- Keeps a drone's slim tail cone in shape under the front ends of its fin and its tail pylon, which are bonded to the outside.
- Position: rear face 800 mm behind the aircraft's origin. The cone narrows toward the rear here.
- Datum: the cone's seam line, at mid-width. At the frame's rear face the inside of the skin lies 24 mm to each side, 38 mm below and 48 mm above, a slightly squared oval.
- A strip 14 mm wide and 0.5 mm thick laps the seam inside on both sides, centred on the datum's height. It must pass unbroken.
- Motor and servo leads, with a slack loop, pass through between 23 mm below and 26 mm above the datum.
- Load: its share of a drifting landing, 125 N at the fin's foot, 245 mm further aft, of which 56 N acts sideways.
- One per aircraft, 120 a year.

The skin only needs a ring to stop it from going oval, and the leads need the middle. So this is a flat ring, laser-cut from 3 mm phenolic laminate. The thickness gives the glue a 3 mm land on the skin.

The outline follows the inside of the cone less a 0.12 mm glue line. It is taken at the rear face, the smaller one, so the ring goes in without filing.

The opening is an oval of about 34 x 72 mm. It leaves a rim of 7 mm at top and bottom, under the pylon and over the fin, where their loads come in.

Each side has a flat, 1.3 mm in from the outline, so that the seam's strip passes behind the ring in one length. The rim there is still 5.6 mm wide.

The model, in CadQuery:

```python
"""Front cone frame."""

import math
import cadquery as cq

PLY = 3
DRAFT = 1.5
NOSE_X = 660
SHELL_FRONT = 646
SHELL_WALL = 1.15
BOND = 0.12
FUSELAGE = [(-1125, 35, 35, 35, 2), (-1000, 28, 36, 38, 2.2), (-860, 25, 38, 45, 2.3), (-700, 28, 42, 58, 2.3), (-500, 45, 53, 79, 2.25),
            (-300, 72, 71, 106, 2.25), (-100, 101, 84, 133, 2.25), (100, 125, 85, 150, 2.25), (270, 136, 82, 146, 2.25), (400, 131, 78, 127, 2.25),
            (500, 109, 64, 98, 2.25), (580, 70, 42, 59, 2.2), (625, 35, 26, 30, 2.1), (SHELL_FRONT, 16, 16, 16, 2), (NOSE_X, 0, 0, 0, 2)]
STRIP_ROOM = 1.3
CONE_FRAMES, FRAME_RIM = (-800, -968), 7  # under both ends of the fin and the pylon


def sin(degrees):
    return math.sin(math.radians(degrees))


def cos(degrees):
    return math.cos(math.radians(degrees))


def tan(degrees):
    return math.tan(math.radians(degrees))


def steps(start, end, count):
    return [start + (end - start) * k / count for k in range(count + 1)]


def faired(rows, x):
    """The row at x on a fair curve through the rows. A last row of no width is a round tip."""
    tip = rows[-1][0] if rows[-1][1] == 0 else None
    run = (lambda v: -math.sqrt(tip - v)) if tip else (lambda v: v)
    knots = [run(row[0]) for row in rows]
    k = min(max(sum(knot <= run(x) for knot in knots) - 1, 0), len(rows) - 2)
    span = knots[k + 1] - knots[k]
    t = (run(x) - knots[k]) / span

    def slope(j, column):
        rates = [((rows[i + 1][column] - rows[i][column]) / (knots[i + 1] - knots[i]), knots[i + 1] - knots[i]) for i in (j - 1, j) if 0 <= i < len(rows) - 1]
        (p, a), (q, b) = rates[0], rates[-1]
        return (p * b + q * a) / (a + b) if p * q else 0

    return [(1 + 2 * t) * (1 - t) ** 2 * rows[k][c] + t * t * (3 - 2 * t) * rows[k + 1][c] + span * t * (1 - t) * ((1 - t) * slope(k, c) - t * slope(k + 1, c)) for c in range(1, len(rows[0]))]


def girth(rows, x, inset):
    """Half width, depth, height and fullness at x, on a surface that lies inset under the skin."""
    here, behind, ahead = faired(rows, x), faired(rows, x - 0.05), faired(rows, x + 0.05)
    return [size - inset * math.hypot(1, (a - b) / 0.1) for size, b, a in zip(here[:3], behind, ahead)] + [here[3]]


def arch(half, rise, fullness, draft=DRAFT):
    """Half a section, flat, from one side over the crown to the other; it leaves its base with draft."""
    points = []
    for angle in steps(0, 180, 16):
        reach = (abs(cos(angle)) ** fullness + abs(sin(angle)) ** fullness) ** (-1 / fullness)
        across, up = reach * cos(angle), reach * sin(angle)
        points.append(cq.Vector(across * (half - tan(draft) * abs(rise) * up), rise * up, 0))
    ways = [cq.Vector(-tan(draft) * abs(rise), way * rise, 0) * (math.pi / 16) for way in (1, -1)]
    return cq.Edge.makeSpline(points, tangents=ways, parameters=list(range(17)), scale=False)


def frame_outline(x, thickness, inset=SHELL_WALL + BOND):
    """The inside of the fuselage at the smaller face of a frame that begins at x; flat, with y up."""
    smaller = min((x, x + thickness), key=lambda v: sum(girth(FUSELAGE, v, 0)[:3]))
    half, depth, height, fullness = girth(FUSELAGE, smaller, inset)
    return cq.Wire.assembleEdges([arch(half, height, fullness), arch(half, -depth, fullness)])


x = CONE_FRAMES[0]

half, depth, height, _ = girth(FUSELAGE, x, SHELL_WALL)
# A flat on each side of a frame, for the seam strips.
flat = girth(FUSELAGE, x, SHELL_WALL + BOND)[0] - STRIP_ROOM

between_flats = cq.Workplane("XY").rect(2 * flat, 200).extrude(PLY)
opening = (
    cq.Workplane("XY")
    .center(0, (height - depth) / 2)
    .ellipse(half - FRAME_RIM, (height + depth) / 2 - FRAME_RIM)
    .extrude(PLY)
)
frame = (
    cq.Workplane("XY")
    .add(frame_outline(x, PLY))
    .toPending()
    .extrude(PLY)
    .intersect(between_flats)
    .cut(opening)
)

result = frame
```
